A spring brake sits on top of a hinge joint. We need its base, which backs the lower lining and shields the disc in front. Heights are from the deck it lies on.

- Deck: 90 mm bore; four M10 heads stand 10 high on a 122 circle, on the axes.
- Locknut in the middle: 65 across, up to 8.
- Lining: 104 x 76 x 6, bonded on, top at 27. Disc: 106 across, from 27 to 35; its 60 mm hub reaches down to 12 and needs a 60 x 75 x 8 dust seal.
- Four 10 mm posts on the same circle, at 45 degrees, each with an M6 tie screw through it to the deck.
- Pressure plate: 135 across, from 41.5 up.
- Handlebar: 16 mm ends enter from both sides, 84 ahead, 21 up, ending 78 apart.

The springs press with 5.4 kN; the brake holds 175 N m.

The lining needs a flat, stiff back, but the pressure is small: 5,400 N on 3,960 mm2 is 1.4 MPa. Aluminium 6061 does that at a third of steel's weight, out at the end of an arm. I mill it from plate and anodise it black.

The body is 23 thick. A recess 2 deep centres the lining and puts its top at 27. Below it a 75 mm seat takes the dust seal, and a 70 mm bore clears the locknut. A 3 mm spigot finds the deck's bore. Pockets 11 deep underneath cover the M10 heads. The posts stand in seats 4 deep, so that the upper lining's torque reaches the body through them and not through the M6 screws.

In front the body widens to 158 and rises to 38, which is 3 above the disc. This ridge is the guard, and it is deep enough for the handlebar's sockets, 40 deep, with an M8 clamping screw from below in each.

The model, in build123d:

```python
"""Brake carrier. Lies on the upper deck and backs the lower lining; its raised front guards the disc.

The deck's top is at Z = 139, the joint's axis is Z, and the front is toward -X.
"""

import math
from build123d import *

CLEAR = {6: 6.6, 8: 9, 10: 11, 12: 13.5, 16: 17.5}
COUNTERBORE = {6: (11, 6.5), 8: (15, 8.5), 10: (18, 11), 12: (20, 13)}  # diameter, depth
YOKE_HALF = 139
DECK_BORE = 90
JOINT_CIRCLE = 122  # four M10 on the axes, four M6 between them
PILOT = 3
CARRIER_R, CARRIER_WIDTH, CARRIER_FLARE, CARRIER_REACH, CARRIER_TOP = 72, 158, 20, 106, 162
CARRIER_LIP, GUARD_FRONT, GUARD_REAR, GUARD_TOP = 8, -98, -70, 177
GUARD_HOLE = (-84, 160, 16, 40)  # sockets for a handlebar: x, z, diameter, depth
GUARD_SCREWS = 50  # two M8 clamp it from below
LINING_D = 104
LINING_RECESS = 2
CARRIER_PILOT, LINING_SEAT = DECK_BORE - 0.2, LINING_D + 0.4
DUST_SEAL_D, DUST_SEAL_AT, CARRIER_BORE = 75, 151, 70  # DIN 3760 seal 60 x 75 x 8 keeps lining dust out of the upper bearing
CAP_D = 155
POST_SEAT_D = 10.1
POST_SEAT = 4
ON_FACE = (Align.CENTER, Align.CENTER, Align.MIN)
UP = (0, 0, 1)
DOWN = (0, 0, -1)
FRONT = (-1, 0, 0)
SIDES = (-1, 1)


def polar(radius, angle):
    return radius * math.cos(math.radians(angle)), radius * math.sin(math.radians(angle))


def circle_of(diameter, count, start=0):
    return [polar(diameter / 2, start + 360 * k / count) for k in range(count)]


def pairs(xs, y):
    return [(x, side * y) for x in xs for side in SIDES]


def at_height(spots, z):
    return [(x, y, z) for x, y in spots]


SEAT_BOLTS = circle_of(JOINT_CIRCLE, 4)  # the M10 heads on the deck
TIE_SCREWS = circle_of(JOINT_CIRCLE, 4, 45)
GUARD_SPOTS = pairs(GUARD_HOLE[:1], GUARD_SCREWS)


def drill(places, way, d, depth):
    """Holes from each place along way."""
    with Locations(*[Plane(p, z_dir=way) for p in places]):
        Cylinder(d / 2, depth, align=ON_FACE, mode=Mode.SUBTRACT)


def stud(places, way, d, length):
    with Locations(*[Plane(p, z_dir=way) for p in places]):
        Cylinder(d / 2, length, align=ON_FACE)


def eye(radius, flare, width, length, corner, plane=Plane.XY):
    """A round end about the origin that widens to width at x = flare and runs on to x = length."""
    touch = polar(radius, math.degrees(math.atan2(width / 2, flare) + math.acos(radius / math.hypot(flare, width / 2))))
    with BuildSketch(plane) as outline:
        with BuildLine():
            Polyline(touch, (flare, width / 2), (length, width / 2), (length, -width / 2), (flare, -width / 2), (touch[0], -touch[1]))
            ThreePointArc((touch[0], -touch[1]), (-radius, 0), touch)
        make_face()
        fillet(outline.vertices().group_by(Axis.X)[-1], corner)
    return outline.sketch


def rims(part, radius, z):
    """The round edges of that radius at height z."""
    return [e for e in part.edges().filter_by(GeomType.CIRCLE) if abs(e.radius - radius) < 1e-3 and abs(e.arc_center.Z - z) < 1e-3]


with BuildPart() as carrier:
    extrude(eye(CARRIER_R, CARRIER_FLARE, CARRIER_WIDTH, CARRIER_REACH, 5, Plane((0, 0, YOKE_HALF), FRONT, UP)), amount=GUARD_TOP - YOKE_HALF, dir=UP)
    with Locations((GUARD_REAR, 0, CARRIER_TOP)):
        Box(CAP_D, 2 * CAP_D, CAP_D, align=(Align.MIN, Align.CENTER, Align.MIN), mode=Mode.SUBTRACT)
    with Locations((GUARD_FRONT, 0, YOKE_HALF + CARRIER_LIP)):
        Box(CAP_D, 2 * CAP_D, CAP_D, align=(Align.MAX, Align.CENTER, Align.MIN), mode=Mode.SUBTRACT)
    stud([(0, 0, YOKE_HALF)], DOWN, CARRIER_PILOT, PILOT)
    drill([(0, 0, CARRIER_TOP)], DOWN, CARRIER_BORE, CAP_D)
    drill([(0, 0, DUST_SEAL_AT)], UP, DUST_SEAL_D, CARRIER_TOP - DUST_SEAL_AT)
    chamfer(rims(carrier, CARRIER_PILOT / 2, YOKE_HALF - PILOT), 0.5)
    drill([(0, 0, CARRIER_TOP)], DOWN, LINING_SEAT, LINING_RECESS)
    chamfer(rims(carrier, DUST_SEAL_D / 2, CARRIER_TOP - LINING_RECESS), 0.4)
    drill(at_height(TIE_SCREWS, CARRIER_TOP), DOWN, POST_SEAT_D, POST_SEAT)
    drill(at_height(TIE_SCREWS, CARRIER_TOP), DOWN, CLEAR[6], CAP_D)
    for side in SIDES:
        drill([(GUARD_HOLE[0], side * CARRIER_WIDTH / 2, GUARD_HOLE[1])], (0, -side, 0), *GUARD_HOLE[2:])
    drill(at_height(GUARD_SPOTS, YOKE_HALF), UP, 8, GUARD_HOLE[1] - YOKE_HALF)
    drill(at_height(SEAT_BOLTS, YOKE_HALF), UP, *COUNTERBORE[10])  # over the seat screws' heads

result = carrier.part
```
